Front cover of a small drone camera. It closes the camera's shell, and the lens looks out through it. Datum: the shell's front face, z toward the scene.
- The shell is 56 mm square with 4 mm corners. It has holes for 2.2 × 13 mm thread-forming screws at (±22, ±22) mm, which need about 5 mm of grip.
- The lens barrel is 30 mm across and reaches z = 10 mm. Its glass is 26 mm across, with its edge near z = 8.5 mm.
- Nothing may enter the view within 35° of the lens's axis.
- The glass should not touch the ground if the camera is laid on its face.
- Light, since it sits far ahead of the tilt axis.

Weight ahead of the tilt axis has to be balanced behind it, so I make the bezel a hollow shell in sintered PA12: 10 mm deep, tapering from 56 to 53 mm, with a front only 2 mm thick.

A 41 mm ring stands 3 mm proud of the front, so its rim is at z = 13 mm and the glass stays off the ground. The hole is 31 mm, half a millimetre clear of the barrel all round. At the rim it opens at 45° to 36 mm. From the edge of the glass the rim then lies 5 mm out and 4.5 mm ahead, about 48° from the axis, outside the 35° that must stay free.

The hollow leaves solid posts in the four corners. Screw heads sink 2 mm into the front, which leaves 8 mm of post under them. Of a 13 mm screw, 5 mm then reaches into the shell. The front edge has a 0.8 mm chamfer.

The part in CadQuery (millimetres):

```python
"""Camera bezel. z runs from the housing's mouth toward the scene."""

import cadquery as cq

CAMERA_W = 56
CAMERA_R = 4
BEZEL_L, BEZEL_W, LENS_RING_D, LENS_RING_H, LENS_D, BEZEL_SCREW = 10, 53, 41, 3, 30, 22
BASE = (True, True, False)

mouth = cq.Sketch().rect(CAMERA_W, CAMERA_W).vertices().fillet(CAMERA_R)
front = cq.Sketch().rect(BEZEL_W, BEZEL_W).vertices().fillet(CAMERA_R)
lens_ring = (
    cq.Workplane("XY", origin=(0, 0, BEZEL_L))
    .circle(LENS_RING_D / 2)
    .extrude(LENS_RING_H)
)
posts = (
    cq.Workplane("XY")
    .rarray(2 * (BEZEL_SCREW + 1), 2 * (BEZEL_SCREW + 1), 2, 2)
    .box(9.4, 9.4, BEZEL_L - 2, centered=BASE)
    .edges("|Z")
    .fillet(3)
)
pocket = (
    cq.Workplane("XY")
    .box(CAMERA_W - 6, CAMERA_W - 6, BEZEL_L - 2, centered=BASE)
    .edges("|Z")
    .fillet(CAMERA_R)
    .cut(posts)
)

bezel = (
    cq.Workplane("XY")
    .placeSketch(mouth, front.moved(cq.Location(cq.Vector(0, 0, BEZEL_L))))
    .loft()
    .faces(">Z")
    .edges()
    .chamfer(0.8)
    .union(lens_ring)
    .copyWorkplane(cq.Workplane("XY", origin=(0, 0, BEZEL_L + LENS_RING_H)))
    .cskHole(LENS_D + 1, LENS_RING_D - 5, 90)
    .cut(pocket)
    .copyWorkplane(cq.Workplane("XY", origin=(0, 0, BEZEL_L)))
    .rarray(2 * BEZEL_SCREW, 2 * BEZEL_SCREW, 2, 2)
    .cboreHole(2.5, 4.6, 2)
)

result = bezel
```
